A crane leg swings about an upright axis and is held at its angle by a loose pin of 19.8 mm, dropped through the frame's deck into the leg's bracket. The pin's head rests on the deck, and a sprung ball near its tip catches below whatever it passes through, up to 70 mm under the head. This part guides the pin in the bracket. Taking the deck's top as datum, the deck is 12 mm thick, and the bracket's upper plate lies from 17 to 29 mm down, with a 20 mm hole 70 mm from the swing axis. Below that plate 104 mm are free. The bracket's round hub reaches 36 mm from the swing axis, and its side plates stand 36 mm either side of the pin. The leg loads the pin sideways with up to 7 kN. Crews pull it by hand in all weathers; 800 parts a year.

Without help, the pin would be held by a 12 mm plate only, with the load applied above it in the deck. It would tilt, dig into the edges of the hole and jam. A 40 mm sleeve welded under the plate makes the guided length 52 mm. It ends 29 + 40 = 69 mm below the deck's top, so the pin's ball, good for 70 mm, still catches under it; a longer sleeve would need a longer pin.

Its bore is 20 mm, the same as the plate's, and both are reamed in line after welding, so the pin meets no step. The outside is 32 mm. That gives a 6 mm wall for the weld and leaves 18 mm to the hub. The ends have 0.5 mm chamfers. I turn it from S355, like the plate it is welded to, with stock left in the bore.

The model, in CadQuery:

```python
"""Index sleeve. z = 0 is the middle of its length, 49 mm below the deck's top; +z points up."""

import cadquery as cq

INDEX_SLEEVE_L = 40
INDEX_D = 20

inside = INDEX_D
outside = 32
length = INDEX_SLEEVE_L
bevel = 0.5

result = (
    cq.Workplane("XY")
    .circle(outside / 2)
    .circle(inside / 2)
    .extrude(length / 2, both=True)
    .faces("<Z or >Z")
    .edges()
    .chamfer(bevel)
)
```
